Job: hold up a rear corner of a console on which pressure pots stand. Left and right corners use the same part, so 80 are needed a year.

It stands between a bottom sill and a top bar, 310 mm apart, both 30 mm wide. An M8 screw comes through each of them on the post's axis and reaches 19 mm in. The removable back panel is held by M5 screws on the middle of the rear face, 40 and 270 mm above the sill. A fixed 3 mm side panel with rubber edging enters the front face on its middle line.

The share of a full 25 kg pot is about 180 N straight down. The outer faces are visible and get wiped clean.

The two end screws ask for a threaded core, and the panels ask for grooves. Stock 30 x 30 slotted profile in 6063 has both in the right places, so the post is a square-cut length of 310 mm with no side holes.

Each end of the 6.8 mm core is tapped M8 for 22 mm. The screws engage 19 mm, more than twice their diameter.

The front slot holds the side panel's edging. Slot nuts in the rear slot take the back panel's M5 screws; they slide, so their height is set at assembly instead of by drilling.

Because slots and threads are the same on all sides and at both ends, the post fits either corner and either way up. A load of 180 N is far below what this section bears. Anodising, with the threads masked, gives a face that wipes clean, but an open slot in the outer side does not: it is 8.2 mm wide and 9 mm deep over the whole height, and a cloth misses its floor. So a bought cover strip for slot 8, 310 mm long, closes it on each post, 80 a year. It snaps in once the frame is screwed together, so the post itself stays the same for both corners.

The model, in build123d:

```python
"""Rear post, drawn lying along x: x = 0 is its end on the sill, and +z is its front face."""

import math
from build123d import *

UP = (0, 0, 1)
LEFT = (-1, 0, 0)
RIGHT = (1, 0, 0)
ADD, CUT = Mode.ADD, Mode.SUBTRACT
G18 = 9.73
UNF78 = 22.23  # 7/8-14 UNF
TAP_DRILL = {3: 2.5, 4: 3.3, 5: 4.2, 6: 5, 8: 6.8, 12: 11, G18: 8.8, UNF78: 20.5}
CLEAR = {3: 3.4, 4: 4.5, 5: 5.5, 6: 6.6, 8: 9}
COUNTERBORE = {3: (6.5, 3.3), 4: (8, 4.3), 5: (10, 5.3), 6: (11, 6.5), 8: (15, 9)}
BAR, SLOT, SLOT_LIP, SLOT_WIDE, SLOT_DEEP = 30, 8.2, 2.2, 16.5, 9  # 30 x 30 profile, slot 8
CONSOLE_HIGH = 370


def at(point, way=UP, across=None):
    """The place at a point whose z axis looks along a way."""
    return (Plane(point, across, way) if across else Plane(origin=point, z_dir=way)).location


def outline(corners):
    """A flat face through corners (x, y), or (x, y, radius) where one is rounded."""
    face = Face(Wire.make_polygon([corner[:2] for corner in corners]))
    for x, y, radius in (corner for corner in corners if len(corner) > 2 and corner[2]):
        face = face.fillet_2d(radius, [face.vertices().sort_by_distance((x, y, 0))[0]])
    return face


def mirrored(half):
    """The corners on the +x side, followed by their mirror images."""
    return half + [(-x, *rest) for x, *rest in reversed(half)]


def prism(corners, start, end, plane=Plane.XY, mode=ADD):
    """Extrudes an outline on a plane, from one height over it to another."""
    extrude(plane.offset(start) * outline(corners), end - start, dir=plane.z_dir, mode=mode)


def rod(d, points, way, long, mode=ADD):
    with Locations(*[at(point, way) for point in points]):
        Cylinder(d / 2, long, align=(Align.CENTER, Align.CENTER, Align.MIN), mode=mode)


def hole(d, points, way, deep):
    rod(d, points, way, deep, CUT)


def counterbored(size, points, way, through, sink=None):
    hole(CLEAR[size], points, way, through)
    hole(COUNTERBORE[size][0], points, way, sink or COUNTERBORE[size][1])


def bar_section():
    """The 30 x 30 profile with four slots."""
    face, lip, floor = BAR / 2, BAR / 2 - SLOT_LIP, BAR / 2 - SLOT_DEEP
    half = [(SLOT / 2, face, 0), (SLOT / 2, lip, 0), (SLOT_WIDE / 2, lip, 0), (SLOT_WIDE / 2, 9.7, 0), (4.5, floor, 0)]
    side, corners = [(face, face, 2), *mirrored(half)], []
    for _ in range(4):
        corners += side
        side = [(-y, x, r) for x, y, r in side]
    return corners


def mitred(start, end, first, last):
    """Trims a length along x whose +z face runs from start to end; the mitres shorten its -z face."""
    for x, angle, way in ((start, first, 1), (end, last, -1)):
        if angle:
            lean = way * math.tan(math.radians(angle))
            prism([(x - lean, BAR / 2 + 1), (x + lean * (BAR + 1), -BAR / 2 - 1), (x - way * BAR, -BAR / 2 - 1), (x - way * BAR, BAR / 2 + 1)], -BAR, BAR, Plane.XZ, CUT)


long = CONSOLE_HIGH - 2 * BAR  # also the length of the bought cover strip that snaps into the outer side's slot
first = 0
last = 0
threads = (0, CONSOLE_HIGH - 2 * BAR)
screws = ()

with BuildPart() as length:
    prism(bar_section(), 0, long, Plane.YZ)
    hole(TAP_DRILL[8], [(0, 0, 0)], RIGHT, long)
    mitred(0, long, first, last)
    for x in threads:
        hole(8, [(x, 0, 0)], LEFT if x else RIGHT, 22)
    for x, way in screws:
        counterbored(8, [Vector(x, 0, 0) - Vector(way) * BAR / 2], way, BAR)

result = length.part
```
